A quadcopter's body is a sandwich, and this is its upper sheet. It ties together the tops of eight arm clamps, 50 mm above a lower plate. Datum: centre of the body, x forward, y left.

- Clamp tops, M3 threads: (±65.8, ±82.7), (±82.7, ±65.8), (±102.5, ±119.5), (±119.5, ±102.5)
- Posts, M3 threads: (±168, ±26); nose mount, M3 threads: (177, ±8)
- Access cover, M3 screws from above: (±40, ±64)
- Mast foot, M4 screws from above: (-160, 9) and (-174, -9). Nobody can reach underneath by then.
- Plugs at (±36, ±42) and (57, ±12) are pushed in from above with the plate in place.
- Room: a canopy with inner corners at (186, 48), (169, 92), (112, 148), (61, 148), (34, 140), mirrored
- Load: at full thrust each arm pushes inward on the sheet with about 850 N, in its plane
- Outdoors; 30 a year

The loads lie in the plane of the sheet, so a thin, hard plate does the job: 1.5 mm 7075-T6, cut by laser and anodised. It needs no bends.

The outline follows the canopy and measures 368 × 292 mm. A 136 × 114 mm opening in the middle uncovers all the plugs. Four more windows take out metal between the load paths.

The narrowest section runs across the middle, where 63 mm of width is left. Two arms push there with 2 × 850 × cos 45° = 1,200 N. Over 63 × 1.5 mm that is 13 MPa, which is little for the metal, but a thin sheet that is pushed buckles first. Held flat by front and rear clamps 148 mm apart, it does so at about 4π² × 71,000 × 1.5² / (12 × 148²) = 24 MPa. That is nearly twice the load, so the windows can stay but shouldn't grow. All window corners are rounded, 15 mm or more.

Cover and mast are screwed on from above with the underside closed off, so their six holes are sized for clinch nuts: 4.2 mm for M3 and 5.4 mm for M4. The nuts must be the hardened stainless kind, as 7075-T6 is too hard for common ones. The other 22 holes are plain 3.4 mm clearance.

CAD program (CadQuery, mm):

```python
"""Upper plate."""

import cadquery as cq

CLEAR = {2.5: 2.9, 3: 3.4, 4: 4.5, 5: 5.5, 6: 6.6}
CLINCH_HOLE = {3: 4.2, 4: 5.4}
ARM_Z = 630
ARM_ANGLES = (-45, 45, 135, 225)  # front right, front left, rear left, rear right
CORNERS = ((1, -1), (1, 1), (-1, 1), (-1, -1))
SHELL_X = 190
SHELL_Y = 152
SHELL_CORNER = 15
SHELL_PLAN = ((SHELL_X, 50), (172, 94), (114, SHELL_Y), (62, SHELL_Y), (34, 144))
UPPER_T = 1.5
PLATE_INSET = 6
CLAMP_RADII = (105, 157)
CROWN_SCREW = 12
STANDOFFS = [(sx * 168, sy * 26) for sx, sy in CORNERS]
HATCH = (136, 114)
COVER_SCREWS = [(sx * 40, sy * 64) for sx, sy in CORNERS]
TONGUE_SCREW_X = (160, 174)
TONGUE_SCREW_Y = 9
POST_SCREWS = [(177, -8), (177, 8)]
ARMS = [cq.Location((0, 0, 0), (0, 0, 1), a) * cq.Location((0, 0, ARM_Z)) for a in ARM_ANGLES]
CLAMPS = [arm * cq.Location((r, 0, 0)) for arm in ARMS for r in CLAMP_RADII]
CROWN_HOLES = [
    (c * cq.Location((0, s * CROWN_SCREW, 0))).toTuple()[0][:2] for c in CLAMPS for s in (-1, 1)
]
MAST_HOLES = [(-x, s * TONGUE_SCREW_Y) for x, s in zip(TONGUE_SCREW_X, (1, -1))]


def shell_plate(inset, thickness):
    quarter = [(x * (1 - inset / SHELL_X), y * (1 - inset / SHELL_Y)) for x, y in SHELL_PLAN]
    half = quarter + [(-x, y) for x, y in reversed(quarter)]
    return (
        cq.Workplane("XY")
        .polyline(half + [(-x, -y) for x, y in half])
        .close()
        .extrude(thickness)
        .edges("|Z")
        .fillet(SHELL_CORNER * (1 - inset / SHELL_Y))
    )


def rounded_windows(points, width, height, radius):
    return (
        cq.Workplane("XY")
        .pushPoints(points)
        .rect(width, height)
        .extrude(UPPER_T)
        .edges("|Z")
        .fillet(radius)
    )


result = (
    shell_plate(PLATE_INSET, UPPER_T)
    .cut(rounded_windows([(0, 0)], *HATCH, 20))
    .cut(rounded_windows([(0, -102), (0, 102)], 84, 50, 15))
    .cut(rounded_windows([(-120, 0), (120, 0)], 50, 76, 15))
    .faces(">Z")
    .workplane(origin=(0, 0, 0))
    .pushPoints(CROWN_HOLES + STANDOFFS + POST_SCREWS)
    .hole(CLEAR[3])
    .pushPoints(COVER_SCREWS)
    .hole(CLINCH_HOLE[3])
    .pushPoints(MAST_HOLES)
    .hole(CLINCH_HOLE[4])
)
```
